A drone's wing slides onto the pod and must lock by itself. This pin sits on the wing and works a sprung plate in the pod. Datum: the wing rib's outer face, distances toward the pod.

- The rib is 3 mm plywood with a 4.2 mm hole. An M4 lock nut, 5 mm high, goes behind it.
- The plate is 3 mm thick, its faces at 5 and 8 mm. Its opening is 9 mm wide with a round bottom, 2.7 mm below the pin's axis when locked. It can be pushed down 3.2 mm against a spring of 3 to 7 N.
- The pod's hole is 9 mm across, and opens into free space 15.5 mm from the face.

The pin must hold 100 N of outward pull, and push the plate down as the wing goes on. It is greased, gets wet, and is used daily. We need 400 a year.

The plate has to be pushed down by the wing's own movement, so the pin leads with a slender cone, about 13° a side, from a 2.4 mm tip to 8 mm. The tip enters the opening with 1.5 mm to spare below it.

Behind the cone, a groove from 4.8 to 8.2 mm takes the 3 mm plate with 0.2 mm on each side. Its neck is 5 mm, so the plate's edge rises about 1.3 mm behind the 8 mm land. At 100 N the neck sees 5 MPa, and the thinner M4 stud about 11 MPa.

The whole pin stands 21 mm out, so its tip ends in the free space behind the pod's hole. An M4 stud 10 mm long passes the rib and fills the lock nut.

All of it is round, so it is turned from bar. 303 stainless cuts freely and needs no coating that the plate would wear off.

The part in CadQuery (millimetres):

```python
"""Latch pin. Its slender cone presses the latch down as the wing slides on; the latch springs up into its groove. Both get a film of silicone grease."""

import math
import cadquery as cq

ROOT_Y = 103
LATCH_Y = 96.5
LATCH_T = 3
PIN_D = 8
PIN_NECK = 5
PIN_TIP, PIN_CONE = 2.4, 13

PIN_THREAD_L = 10
PIN_GROOVE = (ROOT_Y - LATCH_Y - LATCH_T / 2 - 0.2, ROOT_Y - LATCH_Y + LATCH_T / 2 + 0.2)
PIN_L = round(PIN_GROOVE[1] + 1 + (PIN_D - PIN_TIP) / 2 / math.tan(math.radians(PIN_CONE)))
# points (radius, z)
PIN_SECTION = [(0, -PIN_THREAD_L), (1.5, -PIN_THREAD_L), (2, 0.5 - PIN_THREAD_L), (2, 0), (PIN_D / 2, 0), (PIN_D / 2, PIN_GROOVE[0]), (PIN_NECK / 2, PIN_GROOVE[0]),
               (PIN_NECK / 2, PIN_GROOVE[1]), (PIN_D / 2, PIN_GROOVE[1]), (PIN_D / 2, PIN_GROOVE[1] + 1), (PIN_TIP / 2, PIN_L), (0, PIN_L)]

result = cq.Workplane("XZ").polyline(PIN_SECTION).close().revolve(360, (0, 0, 0), (0, 1, 0))
```
